- Joins a core drill's gearbox to its carriage, so that one bolt releases the head. Origin: carriage face, on the window's centre line at the carriage's mid-height; x forward, z up, in mm.
- Carriage: window 30 wide, z −57 to 13, corners R6, 28 deep. Below z −44, two cheeks stand 80.4 apart.
- Bolt: crosses the window at x −16, z −38. M10 shank; its 60 degree cone grows to 15.95 diameter just inside the window's −y wall.
- Gearbox foot: flat, at x 27. M8 threads 16.5 deep at y ±26, z −60 and 15. Upright groove for a 10 × 8 × 90 key centred at z −23.
- Loads: 2 kN upward, 143 ahead of the carriage face; 145 N m about the vertical.
- Wet; taken off daily. Yearly need: 1,200.

The bolt runs across, yet the plate has to be pulled backwards on to the carriage. A tongue, 29.9 × 69.9 mm and 27 mm long, enters the window. Its cross hole has a 60 degree seat set 0.5 mm ahead of the bolt's axis. The cone touches one side of the seat and draws the plate back. The hole is 12 mm, so the M10 shank still clears it at that offset.

Feed gives 2 kN × 143 mm = 286 N m, which opens the joint at the bottom. The plate reaches up to z 33, 71 mm above the bolt, so the bolt holds 4 kN.

The rear face must seat flat, so the four M8 heads sink into 14 mm counterbores, 11 mm deep, leaving 16 mm under them. A 4 mm deep seat takes half the key, which lines up the gearbox.

Aluminium 6061-T6 flat bar is milled from both sides: stiff enough at 27 mm, and light to carry.

The part in CadQuery (millimetres):

```python
"""Motor plate."""

import cadquery as cq

SIDES = (-1, 1)
CARRIAGE_Z = 620
CARRIAGE_FRONT = 65
WINDOW_HALF = 15
WINDOW = (-57, 13)
WINDOW_R = 6
BOLT_AT = (49, -38)
CONE = 2 * 30
CONE_OFF = 0.5
CONE_SEAT = 17
PLATE_T, PLATE_HALF, PLATE, PLATE_TONGUE, TONGUE_PLAY, KEY = 27, 40, (-74, 33), 27, 0.1, (10, 8, 90)  # motor mount: 10 mm key, four M8
SEAM_Z = 600
FOOT_SCREWS = [(s * 26, z) for s in SIDES for z in (-40, 35)]
KEY_Z = -3
CONE_AT = (BOLT_AT[0] + CONE_OFF - CARRIAGE_FRONT, TONGUE_PLAY / 2 - WINDOW_HALF, BOLT_AT[1])


def tongue(play, x0, x1):
    return (
        cq.Workplane("YZ", origin=(x0, 0, sum(WINDOW) / 2))
        .rect(2 * WINDOW_HALF - play, WINDOW[1] - WINDOW[0] - play)
        .extrude(x1 - x0)
        .edges("|X")
        .fillet(WINDOW_R)
    )


part = (
    cq.Workplane("XY", origin=(0, 0, PLATE[0]))
    .box(PLATE_T, 2 * PLATE_HALF, PLATE[1] - PLATE[0], centered=(False, True, False))
    .union(tongue(TONGUE_PLAY, -PLATE_TONGUE, 0))
)

# Round-ended keyway, half the key deep
part = (
    part.copyWorkplane(cq.Workplane("YZ", origin=(PLATE_T, 0, KEY_Z + SEAM_Z - CARRIAGE_Z)))
    .slot2D(KEY[2], KEY[0], 90)
    .cutBlind(-KEY[1] / 2)
)

# Foot screws, counterbored from the tongue side
part = (
    part.copyWorkplane(cq.Workplane("ZY"))
    .pushPoints([(z + SEAM_Z - CARRIAGE_Z, y) for y, z in FOOT_SCREWS])
    .cboreHole(9, 14, PLATE_T - 16)
)

# Bolt hole through the tongue, with its cone seat
part = (
    part.copyWorkplane(cq.Workplane("XZ", origin=CONE_AT))
    .cskHole(12, CONE_SEAT, CONE)
)

result = part
```
